- Lets a person lift a cabinet's side panel off its hooks and carry it. Two on each panel share about 21 kg.
- Panel: powder-coated steel sheet, 1 mm thick, with an opening of 104.5 × 34.5 mm, long side level. Datum: the sheet's outer face at the centre of the opening.
- Stiffeners on the panel's inner face leave 140 mm of width free here.
- Behind the datum 40 mm of depth is free. In front, at most 5 mm, since cabinets are rolled past door frames.
- Must go on from outside without tools, once the panel is coated, and leave no open gap into the cabinet.
- Indoor use, 1,200 a year.

With only 5 mm allowed in front of the sheet, a bow handle is out. This is a recessed cup: the mouth is 100 × 30 mm and 20 mm deep, which takes four fingers. Its closed floor keeps the opening shut.

It is moulded in ABS with 2 mm walls and 1 degree of draft. The 104 × 34 mm body fits the opening with 0.25 mm on each side, and a rim 4 mm wide covers the edge. The rim stands 2 mm proud.

Lifting puts 21 × 9.81 / 2 = 103 N on each handle. The cup's upper wall passes it straight to the edge of the opening. The fingers press about 10 mm behind that edge, though, which tips the cup. The upper barb holds it back, with the rim's lower edge as the pivot 38 mm away: 103 × 10 / 38 = 27 N. Lifting also pushes the cup up, so this barb then catches the sheet by nearly 0.8 mm. Over its 26 mm of width that makes 1.3 MPa, which is little for ABS.

The fixing is a 26 mm wide barb on each long side. It slopes for easy entry and snaps behind the sheet with 0.3 mm of play. The barbs catch the sheet by only about 0.5 mm a side, so a hard pull straight outward could draw the handle out. They are undercuts, and the mould needs slides for them.

The part in CadQuery (millimetres):

```python
"""Handle."""

import cadquery as cq

SIDE_T = 1
HANDLE_W, HANDLE_H, HANDLE_RIM, HANDLE_DEEP = 112, 42, 4, 20
BARB, BARB_GAP = 0.8, SIDE_T + 0.3
WALL = 2
DRAFT = 1
BOTH = (1, -1)


def rounded_rect(width, height, radius):
    return cq.Sketch().rect(width, height).vertices().fillet(radius)


w, h = HANDLE_W - 2 * HANDLE_RIM, HANDLE_H - 2 * HANDLE_RIM
rim = (
    cq.Workplane("XY")
    .placeSketch(rounded_rect(HANDLE_W, HANDLE_H, 3))
    .extrude(WALL, taper=DRAFT)
    .mirror("XY")
)
body = (
    cq.Workplane("XY")
    .placeSketch(rounded_rect(w, h, 3))
    .extrude(HANDLE_DEEP, taper=DRAFT)
)
handle = rim.union(body)

for s in BOTH:  # barbs that snap behind the sheet
    barb = (
        cq.Workplane("YZ")
        .polyline([(s * (h / 2 + y), BARB_GAP + z) for y, z in ((-1, 0), (BARB, 0), (BARB, 0.5), (-1, 6))])
        .close()
        .extrude(w / 8, both=True)
    )
    handle = handle.union(barb)

pocket = (
    cq.Workplane("XY", origin=(0, 0, -WALL))
    .placeSketch(rounded_rect(w - 2 * WALL, h - 2 * WALL, 1.5))
    .extrude(HANDLE_DEEP, taper=DRAFT)
)
handle = handle.cut(pocket)
handle = handle.edges(">>Z[-2]").fillet(WALL / 2)
handle = handle.edges(">>Z").fillet(WALL)

result = handle
```
